This part lies between the latch bolt and the toughened pane of an incubator's inner glass door. It gives the bolt something to run on and carries the pin that stops it.

From the spindle's axis:

- The pane's edge is 37.5 mm outboard. Its hole is 10 mm and holds an O-ring round the 6 mm spindle; the ring needs a wall at the pane's outer face.
- The bolt's back runs 2 mm in front of the glass. It has a 43 mm disc and a 17 mm wide arm that turns 90°, from outboard to upright.
- A keeper, 50 mm outboard, presses the arm toward the glass with up to 110 N.
- The stop pin is 5 mm thick and 15 mm inboard. The bolt is 2 mm thick and strikes it with 3 N·m / 15 mm = 200 N at worst.

The door sees moist air, 70 % ethanol and a 180 °C cycle. Yearly need: 1,500.

Glass takes neither a rubbing bolt nor a pin that is hit sideways, so a steel plate does both jobs. It is 2 mm stainless 304, which fills the space under the bolt. It is laser-cut, its pin hole is reamed, and it is tumbled to take the edges off. A thin adhesive film bonds it to the pane.

Outboard the plate is square and reaches 34 mm, 3.5 mm short of the glass edge. The keeper's push at 50 mm then has a lever of only 16 mm on the bolt. Inboard it is rounded and reaches 26 mm, 4.5 mm past the bolt's disc.

The centre hole is 6.2 mm: it clears the spindle and covers the rest of the pane's 10 mm hole, so the O-ring can't creep out.

The pin is pressed into a 5 mm hole. Struck 2 mm above the plate's middle, it tilts with 400 N·mm. The hole's edge bears 6 × 400 / (5 × 2²) + 200 / (5 × 2) = 140 MPa, below the yield of about 210 MPa.

The model, in build123d:

```python
"""Latch plate."""

from build123d import *

KNOB_STOP = 15
PLATE_L = 34
PLATE_R = 27
PLATE_T = 2
STOP_D = 5
CUT = Mode.SUBTRACT


def holes(places, d, depth=200):
    with Locations(*places):
        Cylinder(d / 2, 2 * depth, mode=CUT)


def outline(points):
    """A polygon; a third number rounds that corner."""
    with BuildSketch() as sketch:
        with BuildLine():
            Polyline(*[p[:2] for p in points], close=True)
        make_face()
        for x, y, r in (p for p in points if len(p) == 3):
            fillet(sketch.vertices().sort_by_distance((x, y, 0))[0], r)
    return sketch.sketch


with BuildPart() as part:
    with BuildSketch():
        add(outline([(-PLATE_L, -PLATE_R, 2), *[(PLATE_R - 1, v, PLATE_R - 1) for v in (-PLATE_R, PLATE_R)], (-PLATE_L, PLATE_R, 2)]))
    extrude(amount=PLATE_T)
    holes([(0, 0)], 6.2)
    holes([(KNOB_STOP, 0)], STOP_D)

result = part.part
```
